This part joins a rotor arm and a landing leg to the frame of a spraying quadcopter. Datum: its inner end, on the arm's axis; X outward, Z up; mm.

- Arm: a 42 tube, held for good from x = 14 outward. A 5 pin from above at x = 32 sets its angle.
- Frame plates lie at z = ±50. Each takes M6 screws at x = 14 and 50 and 6 mm dowels at x = 32, all at y = ±33.
- Leg: a 32 tube along X, its axis at z = −50, held up by a cap with M6 screws at x = 99 and 131, y = ±33.
- Loads: 400 N upward at x = 914; in a hard landing, 706 N up the leg at x = 294.
- It passes through a cover opening 91 wide and 106 high, and ends before x = 180.
- 4,800 a year.

Tube, leg and plates all run parallel to X, so one constant section can serve them all. I extrude it in 6063-T6, saw it to 166 mm, bore it for the arm tube and drill it in a jig; nothing is welded, so nothing warps.

The section is an 88 by 100 mm box with 1.7 mm walls. A 2.1 mm ring holds the arm tube, with 0.1 mm all round for adhesive. As extruded, its bore can stray by about 0.3 mm either way, and some tubes would not go in; so the die leaves it at 41.5 mm, and it is bored to 42.2 mm after sawing. Diagonal webs tie the ring to four pads, 12 mm wide and 8 mm deep, which hold the M6 threads and dowels. The arm's moment, 400 N × 0.82 m, becomes a couple of about 3.3 kN over 100 mm of grip. On 42 by 50 mm of ring that is 1.6 MPa.

Underneath, a half-round seat with its own ring takes the leg, webbed up to the arm's ring. A 12 mm hole in the roof lets the pin through to its 5 mm hole.

The part in FreeCAD (millimetres):

```python
"""Corner socket."""

import math
import FreeCAD as App
import Part
from FreeCAD import Vector

ROOT_D = 42
SOCKET_LENGTH = 166
SOCKET_W = 88
SOCKET_H = 100
SOCKET_CORNER = 6
SOCKET_WALL, SOCKET_RING, PAD_W, PAD_H, PAD_SCREW_Y = 1.7, 2.2, 12, 8, 33
DECK_SCREW_X, LOCATOR_X, LOCATOR_D, CAP_SCREW_X = (14, 50), 32, 5, (99, 131)
DOWEL_D = 6
DOWELS = [(LOCATOR_X, y) for y in (-PAD_SCREW_Y, PAD_SCREW_Y)]
SKID_D = 32
UP, DOWN = Vector(0, 0, 1), Vector(0, 0, -1)


def bar(w, h, x=0, y=0):
    """A bar of the socket's length along Z, with its w by h section centred on (x, y)."""
    return Part.makeBox(w, h, SOCKET_LENGTH, Vector(x - w / 2, y - h / 2, 0))


def rounded_bar(w, h, radius):
    """A centred bar with rounded corners."""
    block = bar(w, h)
    return block.makeFillet(radius, [e for e in block.Edges if e.BoundBox.ZLength > SOCKET_LENGTH / 2])


def round_bar(radius, centre, seam=0):
    """A round bar along Z, with its seam at an angle from X."""
    return Part.makeCylinder(radius, SOCKET_LENGTH, centre).rotated(centre, Vector(0, 0, 1), seam)


def drill(part, bores):
    """Cuts bores (at, along, d, depth) into the part; each starts 2 outside its face."""
    return part.cut([Part.makeCylinder(d / 2, depth + 2, at - along * 2, along) for at, along, d, depth in bores])


def socket_section():
    """A box round the root tube's ring, webbed to four screw pads, with the leg's seat underneath."""
    web_y, web_z, leg = PAD_SCREW_Y - PAD_W / 2 + 2, SOCKET_H / 2 - PAD_H + 3, Vector(0, -SOCKET_H / 2, 0)
    web_angle = math.degrees(math.atan2(web_z, web_y))
    # the ring's seam lies inside a web
    walls = [round_bar(ROOT_D / 2 + SOCKET_RING, Vector(0, 0, 0), web_angle)]
    for angle in (web_angle, -web_angle):
        web = bar(2 * math.hypot(web_y, web_z), SOCKET_WALL)
        walls.append(web.rotated(Vector(0, 0, 0), Vector(0, 0, 1), angle))
    for x in (-PAD_SCREW_Y, PAD_SCREW_Y):
        for y in (-SOCKET_H / 2, SOCKET_H / 2):
            walls.append(bar(PAD_W, 2 * PAD_H, x, y))
    walls.append(round_bar(SKID_D / 2 + SOCKET_RING, leg, 90))
    walls.append(bar(SOCKET_WALL, SOCKET_H, leg.x, leg.y))

    voids = rounded_bar(SOCKET_W - 2 * SOCKET_WALL, SOCKET_H - 2 * SOCKET_WALL, SOCKET_CORNER - SOCKET_WALL).cut(walls)
    section = rounded_bar(SOCKET_W, SOCKET_H, SOCKET_CORNER).cut([
        voids,
        round_bar(ROOT_D / 2 + 0.1, Vector(0, 0, 0)),
        round_bar(SKID_D / 2, leg, -90),
    ])
    return section.removeSplitter()


SOCKET_DECK_SCREWS = [(x, y) for x in DECK_SCREW_X for y in (-PAD_SCREW_Y, PAD_SCREW_Y)]
LEG_CAP_SCREWS = [(x, y) for x in CAP_SCREW_X for y in (-PAD_SCREW_Y, PAD_SCREW_Y)]
SOCKET_BORES = [(Vector(x, y, SOCKET_H / 2), DOWN, 6, PAD_H) for x, y in SOCKET_DECK_SCREWS] + [
    (Vector(x, y, -SOCKET_H / 2), UP, 6, PAD_H) for x, y in SOCKET_DECK_SCREWS + LEG_CAP_SCREWS] + [
    (Vector(LOCATOR_X, 0, SOCKET_H / 2), DOWN, 12, 4),
    (Vector(LOCATOR_X, 0, ROOT_D / 2 + SOCKET_RING), DOWN, LOCATOR_D, 4)] + [
    (Vector(x, y, side * SOCKET_H / 2), Vector(0, 0, -side), DOWEL_D, PAD_H + 1) for x, y in DOWELS for side in (1, -1)]

# X, Y, Z of the section's bar become Y, Z, X of the socket
lay = App.Placement(Vector(0, 0, 0), App.Rotation(Vector(1, 1, 1), 120))
socket = socket_section().transformed(lay.toMatrix())
socket = drill(socket, SOCKET_BORES).removeSplitter()

result = socket
Part.show(result)
```
